This part joins a laser welding head to the collision sensor on a robot's wrist. Datum: the centre of the sensor's end face, z away from the wrist.

- Sensor: 52 mm across; four M5 threads, 12 deep, on a 34 circle at 45°; two 4 mm reamed holes at x = ±17.
- Head: its flat flank lies in the plane y = −24. Four M5 threads form a 22 × 39 rectangle round x = −7.9, z = 46.5, the long side leaning 15° from z toward +x. Two 4 mm reamed holes lie on the rectangle's centreline, 39 apart.
- The head's nearest corner comes within 14 mm of the sensor's face.
- Head with hose clamp: about 3 kg, at up to 3 g.
- After a crash or a change, the head must return to the same place.
- Spatter and heat nearby. 300 a year.

The two faces stand square to each other, so the part is an angle: a foot on the sensor and a web along the head's flank. I mill it from one block of 6061-T6. A bent plate would need its two faces machined afterwards to hold the seam's position.

Foot and web are both 10 mm thick. The foot must stay under the head's corner at 14, and this leaves 4 mm. Its screw heads sink 4 mm into pockets. At 3 g the head pulls with 88 N, and 46 mm up the 59 mm wide web that gives 88 × 46/983 = 4 MPa at its root.

The 15° lean is only in the hole pattern and the window, so both mating faces stay square for milling. The web tapers toward its end and has a window between the screw rows.

At each joint one hole takes a 4 mm round dowel and the other a diamond pin on a 3 mm shank. The dowel places the head, and the pin only stops it from turning, so small errors in hole distance don't jam it.

The part in CadQuery (millimetres):

```python
"""Head bracket. An angle with a tapered, windowed web, from the collision sensor to the side of the head."""

import math
import cadquery as cq

CLEAR = {3: 3.4, 4: 4.5, 5: 5.5, 6: 6.6, 8: 9, 10: 11, 12: 13.5, 16: 18}
SENSOR = 52
SENSOR_END = 88
SENSOR_HOLES = 34
HEAD_BLOCK, HEAD_HOLES, HEAD_BRACKET_T = (-74, 8, 24, 100, 156), [(-22, 109), (0, 109), (-22, 148), (0, 148)], 10
HEAD_TILT, HEAD_MIDDLE, HEAD_SEAT = 15, (-11, 128), (-8, 134)  # the head leans on its bracket, so that the fiber passes beside the wrist; a point 0.5 short of the middle of its screws, on the head and from the robot's tool flange, which lies SENSOR_END behind the sensor's end face
HEAD_DOWEL, HEAD_DOWELS = (4, 10), [(-11, 109), (-11, 148)]
DIAMOND_SHANK = (3, 4)


def ring(circle, count, start=0):
    return [(circle / 2 * math.cos(a), circle / 2 * math.sin(a)) for a in (math.radians(start + 360 * k / count) for k in range(count))]


BRACKET_DOWELS = ring(SENSOR_HOLES, 2)
DOWEL_IN = HEAD_DOWEL[1] / 2
HEAD_SIDE, BRACKET_SCREWS = -HEAD_BLOCK[2], ring(SENSOR_HOLES, 4, 45)
HEAD_BRACKET_FACE = cq.Plane(
    origin=(HEAD_SEAT[0], HEAD_SIDE, HEAD_SEAT[1] - SENSOR_END),
    xDir=(math.cos(math.radians(HEAD_TILT)), 0, -math.sin(math.radians(HEAD_TILT))),
    normal=(0, -1, 0),
)


def head_bracket_web():
    end = HEAD_SEAT[1] - SENSOR_END + 30
    shoulder = (28, HEAD_SIDE - HEAD_BRACKET_T / 2, HEAD_BRACKET_T + 4)
    return (
        cq.Workplane("XZ", origin=(0, HEAD_SIDE, 0))
        .polyline([(-31, 0), (28, 0), (28, HEAD_BRACKET_T + 4), (15, end), (-31, end)])
        .close()
        .extrude(HEAD_BRACKET_T)
        .edges("|Y and >Z")
        .fillet(10)
        .edges(cq.selectors.NearestToPointSelector(shoulder))
        .fillet(8)
    )


def on_head():
    """The bracket's face to the head, in the head's own coordinates."""
    return cq.Workplane(HEAD_BRACKET_FACE).center(-HEAD_MIDDLE[0], -HEAD_MIDDLE[1])


def head_bracket_window():
    return (
        on_head()
        .polyline([(-27, 118), (16, 118), (-9, 144)])
        .close()
        .extrude(HEAD_BRACKET_T)
        .edges("|Y")
        .fillet(4.5)
    )


def head_holes(points, d):
    return on_head().pushPoints(points).circle(d / 2).extrude(HEAD_BRACKET_T)


def sensor_dowel(points, d):
    return cq.Workplane("XY").pushPoints(points).circle(d / 2).extrude(DOWEL_IN)


foot = cq.Workplane("XY", origin=(-31, HEAD_SIDE, 0)).box(
    59, SENSOR / 2 - HEAD_SIDE, HEAD_BRACKET_T, centered=False
)

bracket = (
    head_bracket_web()
    .cut(head_bracket_window())
    .union(foot)
    # head screws, dowel and diamond pin
    .cut(head_holes(HEAD_HOLES, CLEAR[5]))
    .cut(head_holes(HEAD_DOWELS[:1], HEAD_DOWEL[0]))
    .cut(head_holes(HEAD_DOWELS[1:], DIAMOND_SHANK[0]))
    # sensor dowel and diamond pin
    .cut(sensor_dowel(BRACKET_DOWELS[:1], HEAD_DOWEL[0]))
    .cut(sensor_dowel(BRACKET_DOWELS[1:], DIAMOND_SHANK[0]))
)

# sensor screws in their pockets
result = (
    bracket.copyWorkplane(cq.Workplane("XY", origin=(0, 0, HEAD_BRACKET_T)))
    .pushPoints(BRACKET_SCREWS)
    .cboreHole(CLEAR[5], 10, 4)
)
```
